This bracket ties a gearmotor to the side wall of a robot and lets its belt be tightened. Datum: the motor's axis at the gearbox face; z toward the wall, x toward the driven axle.

- Wall face at z = 38, with slots at heights ±20 that take M6 screws. The bracket slides along them.
- A plate 4.76 mm thick lies on the gearbox face. Three M5 × 16 screws pass through it at x = −38, heights −20, 0 and 20.
- The motor's 12 mm shaft ends at z = 35. A bearing 12 × 24 × 6 on its last 6 mm needs a seat; its seals reach 20.5 mm across.
- The belt pulley, 62 mm across, fills z = 8 to 28. Its belt leaves toward +x, to an equal pulley 85 mm away.
- Belt pull 272 N at z = 18; motor torque 7.8 N m.
- Height available: 80 mm.
- 20 a year.

The belt would otherwise pull on an overhung motor shaft, so the bracket supports the shaft's far end too. Of 272 N, the end bearing then takes about 272 × 18 / 32 = 153 N.

The shape is a foot, a boss and a wall, milled in one piece from 6061-T6 plate. The foot is 108 × 56 × 5 mm and lies on the robot's wall. Its four 6.6 mm holes are at x = −50 and 42, so the screws stand clear of the pulley.

A 32 mm boss rises from the foot to z = 29, 1 mm short of the pulley, and holds the bearing in a 23.98 mm press seat. Behind it a 20.5 mm bore leaves a shoulder for the outer ring.

The upright wall is 10 mm thick and stands at x = −38, on the side away from the belt. It clears the pulley by 2 mm. Its M5 threads are 14 mm deep, for the 11.2 mm of screw that comes through the plate. The wall's top and the bearing seat are cut in one set-up, which keeps the motor square to its bearing.

CAD program (CadQuery, mm):

```python
"""Motor mount. A foot that slides on the side profile's inner slots, with a boss for the end bearing and a wall for the motor's plate."""

import cadquery as cq

SIDES = (1, -1)  # the two slots, above and below the motor's axis
CLEAR = {3: 3.4, 4: 4.5, 5: 5.5, 6: 6.6, 10: 10.5}
EDGE_BREAK = 0.3
FRAME_INSIDE = 300
INNER_SLOT_Z = 20
WALL_Y = FRAME_INSIDE / 2
MOTOR_SHAFT_L = 35
MOTOR_FACE_Y = 112
END_BEARING_OD = 24
END_BEARING_W = 6
END_BEARING_SEAL_D = 20.5
END_SEAT_D, END_SEAT_Z = END_BEARING_OD - 0.02, MOTOR_SHAFT_L - END_BEARING_W  # N7 seat
MOUNT_H, MOUNT_FOOT_T, MOUNT_R, MOUNT_BOSS_D = 56, 5, 6, 32
MOUNT_SCREW_XS, MOUNT_EDGE = (-50, 42), 8  # from the motor's axis
MOUNT_WALL_X, MOUNT_WALL_T, MOUNT_THREAD = -38, 10, 14
MOUNT_L, MOUNT_X = MOUNT_SCREW_XS[1] - MOUNT_SCREW_XS[0] + 2 * MOUNT_EDGE, sum(MOUNT_SCREW_XS) / 2
MOUNT_OFFSET = WALL_Y - MOTOR_FACE_Y
PLATE_T = 4.76
PLATE_SCREW_PITCH = 20
MOUNT_HOLES = [(x, a * INNER_SLOT_Z) for x in MOUNT_SCREW_XS for a in SIDES]
PLATE_HOLES = [(MOUNT_WALL_X, k * PLATE_SCREW_PITCH) for k in (-1, 0, 1)]

foot = (
    cq.Workplane("XY", origin=(MOUNT_X, 0, MOUNT_OFFSET - MOUNT_FOOT_T))
    .rect(MOUNT_L, MOUNT_H)
    .extrude(MOUNT_FOOT_T)
    .edges("|Z")
    .fillet(MOUNT_R)
    .faces(">Z")
    .workplane(origin=(0, 0, 0))
    .pushPoints(MOUNT_HOLES)
    .hole(CLEAR[6])
)

boss = (
    cq.Workplane("XY", origin=(0, 0, END_SEAT_Z))
    .circle(MOUNT_BOSS_D / 2)
    .extrude(MOUNT_OFFSET - END_SEAT_Z)
)

wall = cq.Workplane("XY", origin=(MOUNT_WALL_X, 0, PLATE_T)).box(
    MOUNT_WALL_T, MOUNT_H, MOUNT_OFFSET - PLATE_T, centered=(True, True, False)
)

mount = (
    foot.union(boss)
    .faces("<Z")
    .workplane(origin=(0, 0, 0))
    .hole(END_SEAT_D, END_BEARING_W)
    .faces("<Z")
    .edges()
    .chamfer(EDGE_BREAK)
    .faces("<Z")
    .workplane(origin=(0, 0, 0))
    .hole(END_BEARING_SEAL_D)
    .union(wall)
    .faces("<Z")
    .workplane(origin=(0, 0, 0))
    .pushPoints(PLATE_HOLES)
    .hole(5, MOUNT_THREAD)
)

result = mount
```
